At the front of each track, a free-running wheel turns the belt back and carries its tension. The belt is 70 mm wide with HTD 8M teeth, and must run on a pitch diameter of 142.6 mm. In its middle are guide horns, 10.8 mm wide where they leave the belt, tapering by 12° a side, and 7 mm taller than the teeth. The wheel turns on a fixed axle in two 6004 bearings (20 × 42 × 12), whose outer faces are 72 mm apart. A guide disc with a 106 mm bore lies on each face, held by three M4 countersunk screws on a 120 mm circle. The belt pulls with up to 1,700 N at 150 rpm, and brings in mud and grit. Make 120 a year.

A pitch diameter of 142.6 mm is 56 teeth at 8 mm, which is sold as toothed aluminium bar. Sawing 72 mm lengths saves cutting any teeth, and leaves the belt 1 mm at each side.

A groove 12 mm wide guides the horns with 0.6 mm a side where they leave the belt, less than the 1 mm at the belt's edges. It goes down to a radius of 52 mm, well below the horns, and there it breaks into six 32 mm holes that run through the wheel. Dirt pressed into the groove can fall out sideways, and the holes save weight too. They leave 5 mm of metal round the bearings.

Each bearing seat is bored to 41.98 mm for a light press fit, against a shoulder with a 34 mm bore. The M4 threads are 8 mm deep in both faces. The finished wheel is left bare.

CAD program (CadQuery, mm):

```python
"""Idler."""

import cadquery as cq

PITCH = {3: 0.5, 4: 0.7, 5: 0.8, 6: 1, 8: 1.25, 10: 1.5, 12: 1.75}
B6004 = (20, 42, 12)
PULLEY_TEETH = 56
PULLEY_R = 70.6
TIP_R = 67.5
GROOVE_R = 2.6
PULLEY_W = 72
FLANGE_BOLT_R = 60
WINDOW_D = 32
WINDOW_R = 42
HORN_GROOVE = 12
RELIEF_R = 52


def tap(body, plane, d, depth):
    """Blind threads; the tap drill goes two pitches further."""
    return (
        body.copyWorkplane(cq.Workplane(plane))
        .polarArray(FLANGE_BOLT_R, 0, 360, 3)
        .cboreHole(round(d - PITCH[d] + 0.01, 1), d, depth, depth + 2 * PITCH[d])
    )


GROOVE_AT = TIP_R + GROOVE_R - 0.4


def pulley_blank():
    """HTD 8M pulley bar, with lightening holes, the horns' groove and the flanges' threads."""
    grooves = (
        cq.Workplane("XY")
        .polarArray(GROOVE_AT + 2, 0, 360, PULLEY_TEETH)
        .slot2D(4 + 2 * GROOVE_R, 2 * GROOVE_R)
        .extrude(PULLEY_W / 2, both=True)
    )
    windows = (
        cq.Workplane("XY")
        .polarArray(WINDOW_R, 30, 360, 6)
        .circle(WINDOW_D / 2)
        .extrude(PULLEY_W / 2, both=True)
    )
    horn_groove = (
        cq.Workplane("XY")
        .circle(PULLEY_R + 5)
        .circle(RELIEF_R)
        .extrude(HORN_GROOVE / 2, both=True)
    )
    p = (
        cq.Workplane("XY")
        .circle(PULLEY_R)
        .extrude(PULLEY_W / 2, both=True)
        .cut(grooves)
        .cut(windows)
        .cut(horn_groove)
    )
    for z in (1, -1):
        p = tap(p, cq.Plane((0, 0, z * PULLEY_W / 2), (1, 0, 0), (0, 0, z)), 4, 8)
    return p


half, r = PULLEY_W / 2, B6004[1] / 2 - 0.01
side = [(0, half), (r + 0.5, half), (r, half - 0.5), (r, half - B6004[2]), (17, half - B6004[2])]
bore = (
    cq.Workplane("XZ")
    .polyline(side + [(a, -b) for a, b in reversed(side)])
    .close()
    .revolve(360, (0, 0, 0), (0, 1, 0))
)

result = pulley_blank().cut(bore)
```
